- Joins a robot joint's gearbox to its rear cap and holds the motor. Six a year.
- Datum: the gearbox's rear face, z = 0, on the axis. The cap seats at z = 37.
- Gearbox: eight M4 screws on a 106 mm circle from 0°, reaching z = 5.7; four 3 mm spring pins on that circle from 11.25°, reaching z = 5.
- Motor: 92 mm across, z = 2 to 31; its outside turns from z = 2 to 23.5. Its front edge is rounded to 9 mm radius. It goes in from the rear.
- Motor plate: 93.92 mm across, 3 mm thick, flush at z = 37. Its four ears, 10 mm wide, reach 56 mm radius from 28.1°, each with an M3 screw at 51 mm radius. It must sit centred.
- Cap: four M3 screws at 51 mm radius from 45°.
- Load: 2 N m from the motor, which sheds 20 W to passing air. The wall may reach 80 °C.
- Room: 130 mm across.

The wall may reach 80 °C, so I print the hoop in ASA, which stays stiff there where PETG softens. It is 118 mm outside with a 97 mm bore, 2.5 mm clear of the turning motor.

Both ends narrow to 94 mm; the front one clears the motor's rounded edge by 2.2 mm, the tightest gap to the turning motor. These rims, 6 and 7.5 mm long, put material round the threaded inserts. The rear one also centres the motor plate, so its seat is printed with stock and milled to 0.08 mm of play. The ear pockets stop the plate from turning.

Air passes through 32 slots, 19 mm long along the axis and 4.2 mm wide round the rim, or 3.2 mm square across. They lean 40° from the axis, so they print without support when the hoop stands on its front face. They run from z = 9 to 28, between the insert holes at both ends, and each ear's screw lies over a rib between two slots.

The part in build123d (millimetres):

```python
"""Motor housing. Slotted hoop; the motor goes in from the rear on its plate, while the gearbox stays on the robot."""

from math import cos, radians, sin, tan
from build123d import *

BODY_D = 118
HOUSING_LEN = 37
LEAD_IN = 0.5  # chamfer of seats and spigots
SEAM = 0.3  # edge break of the printed rings
BOLTS, BOLT_PHASE = 4, 45  # motor plate and cap take four screws each; the phase is the cap's
INSERT_HOLE_DEPTH = 7.5
M3_INSERT_D = 4
M4_INSERT_D = 5.6
TIE_R = 53
TIE_COUNT = 8
HIP_PHASE = 180 / TIE_COUNT  # half the step between the gearbox's screws
STACK_PINS = 4
STACK_PIN_D = 3
STACK_PIN_PHASE = HIP_PHASE / 2
STACK_PIN_DEPTH = 6
MOUNT_T = 3  # thickness of the motor plate
HOUSING_BORE = 97
RIM_BORE, FRONT_RIM, REAR_RIM = 94, 6, 7.5  # thicker rims back the inserts; the rear one is the motor plate's register
SLOTS, SLOT_LEN, SLOT_W, SLOT_PHASE, VENT_LEAN = 32, 19, 4.2, 2.5, 40
SLOT_CORNER = 0.4  # a nozzle leaves no sharper corner
EAR_R, EAR_W, EAR_ROOT_R, EAR_PHASE = 51, 10, 3.5, 2.5 * 360 / SLOTS  # ears key the plate to the housing, each over a rib between two slots
EAR_HOLE_DEPTH = 6
CAP_BOLT_R = 51


def level(z):
    return Plane.XY.offset(z)


def underside(z):
    """A face that looks to the front; angles on it count the other way."""
    return Plane((0, 0, z), x_dir=(1, 0, 0), z_dir=(0, 0, -1))


def polar(r, angle):
    return r * cos(radians(angle)), r * sin(radians(angle))


def spots(r, count, phase=0.0):
    return [polar(r, phase + k * 360 / count) for k in range(count)]


def section(*points):
    """Half section through (radius, height) points, to be revolved about Z."""
    with BuildSketch(Plane.XZ) as sketch:
        with BuildLine():
            Polyline(*points, close=True)
        make_face()
    return sketch.sketch


def plate_outline(z, play=0.0):
    """The motor plate's seat in the housing, with its ears; play is added on diameter, and is negative for the plate itself."""
    with BuildSketch(level(z)) as sketch:
        Circle((RIM_BORE + play) / 2)
        with PolarLocations(EAR_R - EAR_W / 2, BOLTS, EAR_PHASE):
            SlotCenterToCenter(EAR_W, EAR_W + play)
        fillet([v for v in sketch.vertices() if abs(Vector(v.X, v.Y).length - (RIM_BORE + play) / 2) < 0.01
                and min((Vector(v.X, v.Y) - Vector(p)).length for p in spots(EAR_R, BOLTS, EAR_PHASE)) < EAR_W], EAR_ROOT_R - play / 2)
    return sketch.sketch


def rim_plane(angle, z):
    """Tangent to the outside at that angle: x runs round the rim, y to the rear."""
    return Plane((*polar(BODY_D / 2, angle), z), x_dir=(*polar(1, angle + 90), 0), z_dir=(*polar(1, angle), 0))


def leaning_strip(width, length):
    """Corners of a slot or bar that leans from the axis."""
    shift = length / 2 * tan(radians(VENT_LEAN))
    return [(-shift - width / 2, -length / 2), (-shift + width / 2, -length / 2), (shift + width / 2, length / 2), (shift - width / 2, length / 2)]


outer, bore, rim, rear = BODY_D / 2, HOUSING_BORE / 2, RIM_BORE / 2, HOUSING_LEN - REAR_RIM
with BuildPart() as housing:
    revolve(section((rim + LEAD_IN, 0), (outer - SEAM, 0), (outer, SEAM), (outer, HOUSING_LEN - SEAM), (outer - SEAM, HOUSING_LEN), (rim, HOUSING_LEN),
                    (rim, rear), (bore, rear - (bore - rim)), (bore, FRONT_RIM + bore - rim), (rim, FRONT_RIM), (rim, LEAD_IN)), Axis.Z)
    extrude(plate_outline(HOUSING_LEN), MOUNT_T, dir=(0, 0, -1), mode=Mode.SUBTRACT)
    chamfer(housing.faces().sort_by(Axis.Z)[-1].inner_wires()[0].edges(), LEAD_IN)
    with BuildSketch(*(rim_plane(SLOT_PHASE + k * 360 / SLOTS, HOUSING_LEN / 2) for k in range(SLOTS))) as slot:
        Polygon(*leaning_strip(SLOT_W, SLOT_LEN), align=None)
        fillet(slot.vertices(), SLOT_CORNER)
    extrude(amount=bore - outer - 2, mode=Mode.SUBTRACT)
    with Locations(underside(0)):
        with PolarLocations(TIE_R, TIE_COUNT):
            CounterSinkHole(M4_INSERT_D / 2, M4_INSERT_D / 2 + SEAM, INSERT_HOLE_DEPTH, 90)
        with PolarLocations(TIE_R, STACK_PINS, -STACK_PIN_PHASE):
            CounterSinkHole(STACK_PIN_D / 2, STACK_PIN_D / 2 + LEAD_IN, STACK_PIN_DEPTH, 90)
    with Locations(level(HOUSING_LEN - MOUNT_T)), PolarLocations(EAR_R, BOLTS, EAR_PHASE):
        CounterSinkHole(M3_INSERT_D / 2, M3_INSERT_D / 2 + SEAM, EAR_HOLE_DEPTH, 90)
    with Locations(level(HOUSING_LEN)), PolarLocations(CAP_BOLT_R, BOLTS, BOLT_PHASE):
        CounterSinkHole(M3_INSERT_D / 2, M3_INSERT_D / 2 + SEAM, INSERT_HOLE_DEPTH, 90)

result = housing.part
```
